At the rear of a servo motor, one part has to carry the shaft's sliding bearing and the resolver and take the cover. Measured rearward from its joint with the housing (73 mm square, bore 65, O-ring 62 x 1.5), the 32 x 10 bearing lies from -3.5 to 6.5 mm with a wave washer 1.5 mm high behind it, the resolver's 37 mm stator from 16 to 32 mm, and the cover's joint at 31 mm. Four M4 tie screws at ±27 mm seat on 8 mm washers near the housing joint, three M3 clamps hold the resolver at a radius of 22 mm (30°, 150° and 270°), four M4 cover screws stand at ±17 and ±29.5 mm, a cable grommet for a 5 mm hole in a 3 mm wall sits 26.2 mm above the axis, and its socket needs two M3 at ±9 and 20.5 mm up; the bearing brings at most 140 N radially, and 6,000 parts a year are wanted.

With so many bosses and ribs and 6,000 a year, a die casting in A380 pays. The bearing has to slide and carries only 140 N, so the little that an aluminium seat opens when warm does no harm.

Three cored pockets surround the resolver's hub and leave a 3 mm web, which is also the wall that the grommet needs. The 2 mm ribs between them run out from the three clamp bosses. Each boss is stepped, so that its clamp can't turn. The pockets have 2° of draft, the outside 0.5°.

The tie screws seat on spot faces 2.8 mm from the joint, so their heads disappear inside the shield. Bearing pocket, resolver seat and spigot are turned after casting, as these need true diameters. The pocket's floor lies at 8 mm, which gives the wave washer its 1.5 mm.

CAD program (FreeCAD, mm):

```python
"""Rear shield."""

import math
import FreeCAD as App
import Part
from FreeCAD import Vector

BODY, BODY_CORNER, BODY_EDGE_R = 73, 7.5, 2
HOUSING_X = 19
HOUSING_L = 129
SHIELD_L = 31
SHIELD_X = HOUSING_X + HOUSING_L
LEAD_IN = 0.5  # chamfer on the bores and the spigot
M3, M4 = 3, 4
PITCH = {M3: 0.5, M4: 0.7}
TAP_DRILL = {M3: 2.5, M4: 3.3}
CLEARANCE = {M3: 3.4, M4: 4.5}
DRILL_POINT = 140
SPIGOT_PLAY, SPIGOT_L = 0.04, 6  # f7 in the housing's bore
O_GROOVE_DEPTH, O_GROOVE_W, O_GROOVE_AT = 1.2, 2.15, 2.8  # from the housing's bore; middle of the groove from the joint face
TIE_AT = 27
TIE_SEAT = 2.8
TIE_SEAT_D = 8.5
REAR_BEARING = (12, 32, 10)
STATOR_SEAT_D = 66
REAR_SEAT_D = 65
REAR_SPIGOT_D, REAR_O_GROOVE_D = REAR_SEAT_D - SPIGOT_PLAY, REAR_SEAT_D - 2 * O_GROOVE_DEPTH
DIE_WALL, DIE_FILLET, SHIELD_DRAFT, CORE_DRAFT = 3, 1, 0.5, 2
SPIGOT_BORE, BEARING_HUB_D, BEARING_HUB_H, POCKET_FLOOR = 59.5, 39, 5, 8
SHIELD_HOLE_D, RESOLVER_RELIEF_D, RESOLVER_FLOOR, RESOLVER_HUB_D = 26, 33, 16, 42.5
RIB_T, POCKET_R, BOSS_D = 2, 2.2, {M3: 6, M4: 7.5}
RIM_W = 3.5  # wall of shield and cover at their joint
GROMMET_AT = 26.2
GROMMET = (3.4, 5, 6.6, 1)
RESOLVER = (9.525, 37, 16)
CLAMP_AT, CLAMP_ANGLES, CLAMP_TAP = 22, (30, 150, 270), 6.5
CLAMP_D = 10
CLAMP_HEEL_FROM = 2.5
CLAMP_HEEL = 1.8
CLAMP_LUG, HEEL_STEP_W, HEEL_PLAY = 3, 6, 0.1  # each boss runs out under its clamp's heel, and is stepped so that this can't turn
SOCKET_EARS = (9, 20.5)
RESOLVER_X = SHIELD_X + RESOLVER_FLOOR
RESOLVER_END_X = RESOLVER_X + RESOLVER[2]
SHIELD_END_X = SHIELD_X + SHIELD_L
HEEL_STEP_AT = CLAMP_AT + CLAMP_HEEL_FROM - HEEL_PLAY + HEEL_STEP_W / 2
HEEL_STEP_DEPTH = CLAMP_HEEL - (RESOLVER_END_X - SHIELD_END_X)
SOCKET_SCREWS = [(way * SOCKET_EARS[0], SOCKET_EARS[1]) for way in (-1, 1)]
COVER_SCREWS = (34, 59)
SHORT_TAP = 7.4

ORIGIN, Z = Vector(0, 0, 0), Vector(0, 0, 1)


def slope(angle):
    return math.tan(math.radians(angle))


def polar(radius, angle):
    return radius * math.cos(math.radians(angle)), radius * math.sin(math.radians(angle))


def corners(length, width):
    return [(sx * length / 2, sy * width / 2) for sx, sy in ((1, 1), (-1, 1), (-1, -1), (1, -1))]


def outline(points):
    """A closed outline through points; a third number rounds that corner."""
    spots = [Vector(point[0], point[1], 0) for point in points]
    bends = []
    for i, point in enumerate(points):
        here = spots[i]
        if len(point) == 2:
            bends.append((here,))
            continue
        radius = point[2]
        back = (spots[i - 1] - here).normalize()
        ahead = (spots[(i + 1) % len(spots)] - here).normalize()
        half = back.getAngle(ahead) / 2
        reach = radius / math.tan(half)
        middle = here + (back + ahead).normalize() * (radius / math.sin(half) - radius)
        bends.append((here + back * reach, middle, here + ahead * reach))
    edges = []
    for i, bend in enumerate(bends):
        edges.append(Part.LineSegment(bends[i - 1][-1], bend[0]).toShape())
        if len(bend) == 3:
            edges.append(Part.Arc(*bend).toShape())
    return Part.Face(Part.Wire(edges))


def half_section(points):
    """The half section (radius, z) of a round feature."""
    return outline(points).rotated(ORIGIN, Vector(1, 0, 0), 90)


def turned_part(section):
    return section.revolve(ORIGIN, Z, 360)


def ring_section(bore, outside, start, end):
    return half_section([(bore / 2, start), (outside / 2, start), (outside / 2, end), (bore / 2, end)])


def body_corners(inset=0.0, radius=BODY_EDGE_R):
    """The chamfered square of the body, drawn in by inset."""
    flat, end = BODY / 2 - inset, BODY / 2 - BODY_CORNER - inset * slope(22.5)
    quarter = [(flat, end), (end, flat)]
    return [(*turned(point, angle), radius) for angle in (0, 90, 180, 270) for point in quarter]


def turned(point, angle):
    x, y = polar(1, angle)
    return point[0] * x - point[1] * y, point[0] * y + point[1] * x


def drill_depth(size, tap_depth):
    return tap_depth + 1.6 * PITCH[size]


def tapped_hole(size, tap_depth):
    """A blind tapped hole that goes down from z = 0, with its tap drill and the drill's point."""
    core, depth = TAP_DRILL[size] / 2, drill_depth(size, tap_depth)
    return turned_part(half_section([(0, 0), (size / 2, 0), (size / 2, -tap_depth), (core, -tap_depth), (core, -depth),
                                     (0, -depth - core / slope(DRILL_POINT / 2))]))


def disc(radius, x=0, y=0):
    """A round face whose seam points to -y, where ribs and hub cover it."""
    centre = Vector(x, y, 0)
    face = Part.Face(Part.Wire([Part.Circle(centre, Z, radius).toShape()]))
    return face.rotated(centre, Z, 270)


def slot(start, end, radius):
    """A slot between the centres of its two round ends."""
    start, end = Vector(*start, 0), Vector(*end, 0)
    along = (end - start).normalize() * radius
    across = Vector(-along.y, along.x, 0)
    return Part.Face(Part.Wire([
        Part.LineSegment(start - across, end - across).toShape(),
        Part.Arc(end - across, end + along, end + across).toShape(),
        Part.LineSegment(end + across, start + across).toShape(),
        Part.Arc(start + across, start - along, start - across).toShape(),
    ]))


def cover_posts(radius):
    """The four posts for the cover screws, each run out into its wall."""
    return [slot((x, y), (x, y * 1.4), radius) for x, y in corners(*COVER_SCREWS)]


def cored_pocket(mouth, top, floor, draft):
    """What a die's core leaves hollow: it narrows by its draft, and its floor is filleted."""
    # drawn in and out again, which rounds the outer corners
    core = mouth.makeOffset2D(-POCKET_R)
    upper = core.makeOffset2D(POCKET_R).Wires[0].translated(Vector(0, 0, top))
    lower = core.makeOffset2D(POCKET_R - (top - floor) * slope(draft)).Wires[0].translated(Vector(0, 0, floor))
    pocket = Part.makeLoft([lower, upper], True, True)
    return pocket.makeFillet(DIE_FILLET, [e for e in pocket.Edges if e.CenterOfMass.z < floor + 0.01])


def shield_pockets(top):
    """The three cored pockets round the resolver's hub, between ribs and screw posts."""
    solid_parts = [disc(RESOLVER_HUB_D / 2)] + cover_posts(BOSS_D[M4] / 2)
    for angle in CLAMP_ANGLES:
        rib = outline([(0, -RIB_T / 2), (BODY, -RIB_T / 2), (BODY, RIB_T / 2), (0, RIB_T / 2)])
        solid_parts.append(rib.rotated(ORIGIN, Z, angle))
        solid_parts.append(slot(polar(CLAMP_AT, angle), polar(CLAMP_AT + CLAMP_LUG, angle), BOSS_D[M3] / 2))
    for x, y in SOCKET_SCREWS:
        solid_parts.append(disc(BOSS_D[M3] / 2, x, y))
    mouths = outline(body_corners(RIM_W, radius=4))
    for part in solid_parts:
        mouths = mouths.cut(part)
    return [cored_pocket(mouth, top, DIE_WALL, CORE_DRAFT) for mouth in mouths.Faces]


def shield_front():
    """From the end of the spigot over the web to the hub of the bearing, as cast."""
    lean = slope(2 * CORE_DRAFT)
    return [(SPIGOT_BORE / 2 + SPIGOT_L * lean, -SPIGOT_L), (SPIGOT_BORE / 2, 0, DIE_FILLET),
            (BEARING_HUB_D / 2 + BEARING_HUB_H * lean, 0, DIE_FILLET), (BEARING_HUB_D / 2, -BEARING_HUB_H), (0, -BEARING_HUB_H)]


pocket, seat, spigot = REAR_BEARING[1] / 2, RESOLVER[1] / 2, REAR_SPIGOT_D / 2
draw_in = SHIELD_L * slope(SHIELD_DRAFT)
shield_top = outline(body_corners(draw_in, BODY_EDGE_R - draw_in)).translated(Vector(0, 0, SHIELD_L))
shield = Part.makeLoft([outline(body_corners()).OuterWire, shield_top.OuterWire], True, True)
for hollow in shield_pockets(SHIELD_L):
    shield = shield.cut(hollow)

# spigot with its O-ring groove, and the hub of the bearing
shield = shield.fuse(turned_part(half_section([(0, 1), (spigot, 1), (spigot, LEAD_IN - SPIGOT_L), (spigot - LEAD_IN, -SPIGOT_L),
                                               *shield_front()]))).removeSplitter()
groove = -O_GROOVE_AT - O_GROOVE_W / 2
shield = shield.cut(turned_part(ring_section(REAR_O_GROOVE_D, STATOR_SEAT_D, groove, groove + O_GROOVE_W)))

# bearing pocket and resolver seat
shield = shield.cut(turned_part(half_section([
    (0, -BEARING_HUB_H), (pocket + LEAD_IN, -BEARING_HUB_H), (pocket, LEAD_IN - BEARING_HUB_H),
    (pocket, POCKET_FLOOR), (SHIELD_HOLE_D / 2, POCKET_FLOOR), (SHIELD_HOLE_D / 2, POCKET_FLOOR + DIE_WALL),
    (RESOLVER_RELIEF_D / 2, POCKET_FLOOR + DIE_WALL), (RESOLVER_RELIEF_D / 2, RESOLVER_FLOOR),
    (seat, RESOLVER_FLOOR), (seat, SHIELD_L - LEAD_IN), (seat + LEAD_IN, SHIELD_L), (0, SHIELD_L)])))

holes = []
for x, y in corners(2 * TIE_AT, 2 * TIE_AT):
    holes.append(Part.makeCylinder(CLEARANCE[M4] / 2, SHIELD_L + SPIGOT_L, Vector(x, y, -SPIGOT_L)))
    holes.append(Part.makeCylinder(TIE_SEAT_D / 2, SHIELD_L, Vector(x, y, TIE_SEAT)))
holes.append(Part.makeCylinder(GROMMET[1] / 2, SHIELD_L + SPIGOT_L, Vector(0, GROMMET_AT, -SPIGOT_L)))
for x, y in corners(*COVER_SCREWS):
    holes.append(tapped_hole(M4, SHORT_TAP).translated(Vector(x, y, SHIELD_L)))
for x, y in [polar(CLAMP_AT, angle) for angle in CLAMP_ANGLES] + SOCKET_SCREWS:
    holes.append(tapped_hole(M3, CLAMP_TAP).translated(Vector(x, y, SHIELD_L)))
for angle in CLAMP_ANGLES:
    step = Part.makeBox(HEEL_STEP_W, CLAMP_D, 2 * HEEL_STEP_DEPTH,
                        Vector(HEEL_STEP_AT - HEEL_STEP_W / 2, -CLAMP_D / 2, SHIELD_L - HEEL_STEP_DEPTH))
    holes.append(step.rotated(ORIGIN, Z, angle))
for hole in holes:
    shield = shield.cut(hole)

result = shield
Part.show(result)
```
